On a spraying drone, each nozzle hangs below its motor on a hollow rod that also feeds it.

- Upper end: glued into a nylon socket, 34 mm deep and closed at the top; its bore widens from 14.3 mm there to 15 mm at the mouth.
- Liquid enters through the socket's side, 15 mm below its closed end, from a fitting with a 5.5 mm bore.
- Lower end: glued into a nozzle holder, 14.1 mm bore and 14 mm deep. The holder's stop is 152 mm below the socket's closed end.
- Flow 0.64 L/min at 3.5 bar.
- Wetted all day by pesticides and fertiliser, and brushed by crops.
- Hangs far out on an arm, so every gram counts.

The yearly need is 4,000.

Fertiliser and pesticide run through it, so the tube is stainless 316. It is a standard size, 14 mm outside, which leaves glue gaps of at least 0.15 mm in the socket and 0.05 mm in the holder.

With steel, the wall can be thin. At 0.5 mm, 3.5 bar gives a hoop stress of about 5 MPa, next to nothing, and the rod weighs 26 g. The 14 mm diameter gives it stiffness against crops.

Cut to 152 mm, it runs from stop to stop, so its length sets the nozzle's height without a gauge. One 5 mm hole goes through one wall only, 15 mm from the top, facing the inlet. At 0.64 L/min the liquid passes it at about 0.5 m/s, so it costs hardly any pressure.

Sawing and one drilled hole are all the work; no tool has to be paid for. The outside is painted, except where it is glued: the top 34 mm and the bottom 14 mm are masked and stay bare. Glue on paint holds no better than the paint does, and a coat of 0.05 mm would fill the holder's gap.

The model, in build123d:

```python
"""Drop rod. The socket's closed end is at z = -48, since z counts from the arm's axis; the inlet is on the -x side."""

import math
from build123d import *

ROD_D, ROD_WALL, ROD_Z = 14, 0.5, (-48, -200)
INLET_Z = -63


def tan(degrees):
    return math.tan(math.radians(degrees))


def outline(points, plane=Plane.XY, radius=0):
    with BuildSketch(plane) as sketch:
        Polygon(*points, align=None)
        if radius:
            fillet(sketch.vertices(), radius)
    return sketch.sketch


def spun(points, axis=Axis.Z):
    """A body of revolution: points are (r, z) about Z, (x, r) about X and (r, y) about Y."""
    with BuildPart() as part:
        revolve(outline(points, Plane.XZ if axis == Axis.Z else Plane.XY), axis)
    return part.part


def peg(d, z0, z1, taper=0.0):
    """A round post, d across at z0, that narrows toward z1."""
    return spun([(0, z0), (d / 2, z0), (d / 2 - abs(z1 - z0) * tan(taper), z1), (0, z1)])


def ring(outside, bore, z0, z1):
    return spun([(bore / 2, z0), (outside / 2, z0), (outside / 2, z1), (bore / 2, z1)])


CUT = Mode.SUBTRACT
ALONG_X = Rot(0, 90, 0)

with BuildPart() as part:
    add(ring(ROD_D, ROD_D - 2 * ROD_WALL, *ROD_Z))
    add(Pos(0, 0, INLET_Z) * ALONG_X * peg(5, -ROD_D, 0), mode=CUT)

result = part.part
```
